- Two of these, one from each side, hold a turbo pump's flange in the wall of a vacuum chamber: 300 a year.
- They must press it in with 17 kN in all, so that friction holds it if the rotor seizes (260 N m), and must not turn themselves.
- Datum: the port's axis and the flange's sealing seat.
- Flange: 95 mm across. Its back is 12 mm from the seat, up to 0.3 mm more or less. Behind it the pump's neck is 73 mm across, then the body widens to 91 mm.
- Chamber wall: a square pocket of 92.6 mm, corners 3.2 mm in radius, floor 4 mm from the seat. A round pocket of 95.4 mm on the same axis, which takes the flange, runs from the wall's face down to the seat; it cuts through the middle of the square's sides and leaves the floor only in the corners. In these corners are four M8 threads on a 110 mm circle.
- Each M8 screw pulls with 11 kN.
- Room air; no vacuum side.

A ring that fits the 73 mm neck cannot pass the flange or the body, so the clamp is split. Each half has a 75 mm bore and two corners.

**Claws.** Each corner is a claw 11.7 mm thick. Its 4 mm lip lies on the flange's rim and its heel on the pocket's floor, with the screw between. The underside is relieved by 0.2 mm up to the heel, so the claw can rock on a flange 0.3 mm high or low. The heels reach 7.7 mm (+0/−0.05) under the lip, so that the claw lies level on the lowest flange and leans outward on all others: to be tested. With the heel bearing about 60 mm out, the lowest flange gets 11 × (60 − 55) / (60 − 47.5) = 4.4 kN a claw, over 17 kN in all, and the others get more. Heels of 8 mm would lie level on a flange of 12 mm, but on a low one the claw would lean inward, and bear at its bore, 37.5 mm out, and on the heel's inner edge, 59 mm out. That would leave 11 × (59 − 55) / (59 − 37.5) = 2.0 kN a claw, about 8 kN of the 17.

**Strength.** At the screw hole the claw bends by 4400 × 7.5 / 256 = 129 MPa, within the yield of stainless 304. On a higher flange the heel bears up to 64 mm out, which makes 6.0 kN a claw and 176 MPa, still within it. The 4 mm strip between a half's two claws bends as they lean: on the highest flange by 3° over 48 mm, which stretches its surface by up to 0.3%. That is past yield, so the strip keeps a slight bend, but it carries little of the force.

**Keying.** The pair measures 92 mm square, 0.3 mm clear of the pocket's walls, which stop it from turning.

The steps are milled from a plate blank.

The model, in FreeCAD:

```python
"""Pump clamp. Half of the plate that lies round the pump's neck, with the two claws that press its flange into the chamber's wall.

The origin is on the port's axis at the flange's back, 12 from the sealing seat, and z points away from the chamber."""

import math
import FreeCAD as App
import Part
from FreeCAD import Vector

UP = Vector(0, 0, 1)
CLEAR = {3: 3.4, 4: 4.5, 5: 5.5, 8: 8.5}


def polar(radius, angle):
    return radius * math.cos(math.radians(angle)), radius * math.sin(math.radians(angle))


def circle_of(d, count, z, start=0):
    return [Vector(*polar(d / 2, start + 360 * k / count), z) for k in range(count)]


ISO63_D = 95
CLAW_GAP = 0.5  # under the clamp, everywhere but at its heels
HEEL_GAP = 0.3  # under the heels, with the lip flat on a flange of 12; without it the claws lean inward on a low flange
PUMP_HOLES = circle_of(110, 4, 0, 45)  # M8, as for the wall claws of ISO-K63
PUMP_CLAMP_W, PUMP_CLAMP_R, PUMP_CLAMP_BORE = 92, 2.5, 75
PUMP_CLAMP_T, PUMP_CLAMP_SPLIT = 4, 1  # its thickness, and the gap between its two halves
CLAW_H, CLAW_FROM, CLAW_BORE, HEEL_R = 8, 24, ISO63_D + 1, 59  # under the plate; its heel begins so far from the axis


def slab(x, y, z):
    """A block between two values on each axis."""
    return Part.makeBox(x[1] - x[0], y[1] - y[0], z[1] - z[0], Vector(x[0], y[0], z[0]))


def span(width):
    return -width / 2, width / 2


def drill(shape, places, d, depth):
    """Cuts holes that go down from these places."""
    return shape.cut([Part.makeCylinder(d / 2, depth, place - UP * depth) for place in places])


def pump_clamp_blank():
    blank = slab((PUMP_CLAMP_SPLIT / 2, PUMP_CLAMP_W / 2), span(PUMP_CLAMP_W), (-CLAW_H, PUMP_CLAMP_T))
    upright = [e for e in blank.Edges if e.BoundBox.ZLength > PUMP_CLAMP_T]
    blank = blank.makeFillet(PUMP_CLAMP_R, upright)
    return drill(blank, [UP * PUMP_CLAMP_T], PUMP_CLAMP_BORE, PUMP_CLAMP_T + CLAW_H)


claws = (-CLAW_H, 0)
clamp = pump_clamp_blank()
clamp = drill(clamp, [Vector()], CLAW_BORE, CLAW_H)
clamp = clamp.cut(slab(span(2 * CLAW_FROM), span(PUMP_CLAMP_W), claws))
clamp = clamp.cut(slab(span(PUMP_CLAMP_W), span(2 * CLAW_FROM), claws))
gap = slab(span(2 * HEEL_R), span(2 * HEEL_R), (-CLAW_H, -CLAW_H + CLAW_GAP))
clamp = clamp.cut(gap.rotated(Vector(), UP, 45))  # leaves the heels
clamp = clamp.cut(slab(span(2 * HEEL_R), span(2 * HEEL_R), (-CLAW_H, -CLAW_H + HEEL_GAP)))  # shortens them
clamp = drill(clamp, [p + UP * PUMP_CLAMP_T for p in PUMP_HOLES], CLEAR[8], PUMP_CLAMP_T + CLAW_H)

result = clamp.removeSplitter()
Part.show(result)
```
